Curtain and netting rails run round the inside of the gazebo. Each rail is a pair of round steel bars, 19 mm in diameter with a 1.2 mm wall, side by side at 36 mm centres. We need the fitting that hangs the ends of a pair from the roof frame.

Use the M6 bolt that holds the fitting as datum. There are two kinds of end. At a rafter the bars meet the frame's face squarely, with their centres 45 mm below the bolt. At a hip they meet it at 45°, with their centres 42 mm below.

The load is small: about 30 N an end, half of it cloth. The rail is coated in one piece, so the bars must drain and breathe. A kit has eight rails, which makes 32,000 ends a year.

With 32,000 ends a year, I want one plate for both kinds. At 45° the bars' ends become ovals: their centres spread to 51 mm and they reach 39 mm either side of the bolt. Square ends reach only 27.5 mm. So I size the plate for the hip, 84 mm wide, and the rafter end fits within it.

The heights differ too. Between them the bars cover 32.5 to 54 mm below the bolt, and the plate's foot runs from 29 to 55 mm. That leaves the weld only about 1 mm of ledge under the bars at a rafter.

From the foot the outline narrows to a 9 mm radius round the 6.6 mm bolt hole. Two 4 mm vents, 20 mm either side of the centre, open into the bars at both kinds of end.

For 30 N, 2 mm mild steel is plenty. The plate is flat, so it is stamped and tumbled, then welded to the bars and powder-coated with them.

The model, in FreeCAD:

```python
"""Rail plate."""

import FreeCAD as App
import Part
from FreeCAD import Vector

RAFTER_TUBE = (40, 20, 1.5)
BAR_PITCH, BAR_DROP = 36, 42
BRACKET_T = 2
M6_HOLE = 6.6
VENT = 4
RAFTER_H = RAFTER_TUBE[1]
HANDS = (-1, 1)

outline = [Vector(0, 0, 0)] + [
    Vector(s * (BAR_PITCH - 3), k * 4 - BAR_DROP, 0)
    for s, k in ((-1, 1), (-1, -1), (1, -1), (1, 1))
]

profile = Part.Face(Part.makePolygon(outline + outline[:1]))
plate = profile.makeOffset2D(RAFTER_H / 2 - 1).extrude(Vector(0, 0, BRACKET_T))

holes = [Part.makeCylinder(M6_HOLE / 2, BRACKET_T)] + [
    Part.makeCylinder(
        VENT / 2, BRACKET_T, Vector(s * (BAR_PITCH + VENT) / 2, -BAR_DROP, 0)
    )
    for s in HANDS
]

result = plate.cut(holes)
Part.show(result)
```
